- Magnetic core of the rotor in a built-in, four-pole induction motor that drives a grinding spindle.
- Datum: the shaft's axis and the shoulder on which the core stands. The shaft's seat is 40.04 mm in diameter and ends 100 mm above the shoulder.
- The stator has 24 slots and a bore of 66.6 mm, and is 100 mm long, level with the seat. The air gap is to be 0.5 mm.
- The cage has 18 straight copper bars of 5 mm on a circle of 58 mm. They join end rings, 65.5 outside and 49 inside, that lie on both end faces.
- Torque 5.9 N m, 8.8 at peak; speed up to 7,000 rpm. The core must stay tight on the shaft at full speed.
- Clean and dry, inside a water-cooled housing.
- Yearly need: 60.

The stator's 24 slots sweep past the rotor's surface 24 × 7,000 / 60 = 2,800 times a second. In solid steel that ripple would drive eddy currents and heat the shaft, so the core is a bonded stack of 0.35 mm electrical steel. Bore and outside are ground after bonding.

The outside is 65.6, which leaves the 0.5 gap in the stator's 66.6. The bore of 40 is shrunk onto the 40.04 seat. At 7,000 rpm the rim runs at 24 m/s, and the hoop stress is about 7,650 × 24² = 4.4 MPa. That opens the bore by 4.4 / 200,000 × 40 = 0.001 mm, so nearly all of the 0.04 of grip stays.

The 18 holes are 5.1 wide, so the 5 mm bars slide through 100 mm of stack. They leave bridges of 1.25 toward the gap. A bar pulls outward with 2.7 N per mm of length, which shears the bridge's two roots with 2.7 / (2 × 1.25) = 1.1 MPa.

The model, in CadQuery:

```python
"""Rotor core."""

import cadquery as cq

ROTOR_D = 65.6
ROTOR_BORE = 40
CORE_L = 100
BARS = 18
BAR_HOLE = 5.1
BAR_CIRCLE = 58

core = (
    cq.Workplane("XY")
    .circle(ROTOR_D / 2)
    .circle(ROTOR_BORE / 2)
    .polarArray(BAR_CIRCLE / 2, 0, 360, BARS)
    .circle(BAR_HOLE / 2)
    .extrude(CORE_L)
)

result = core
```
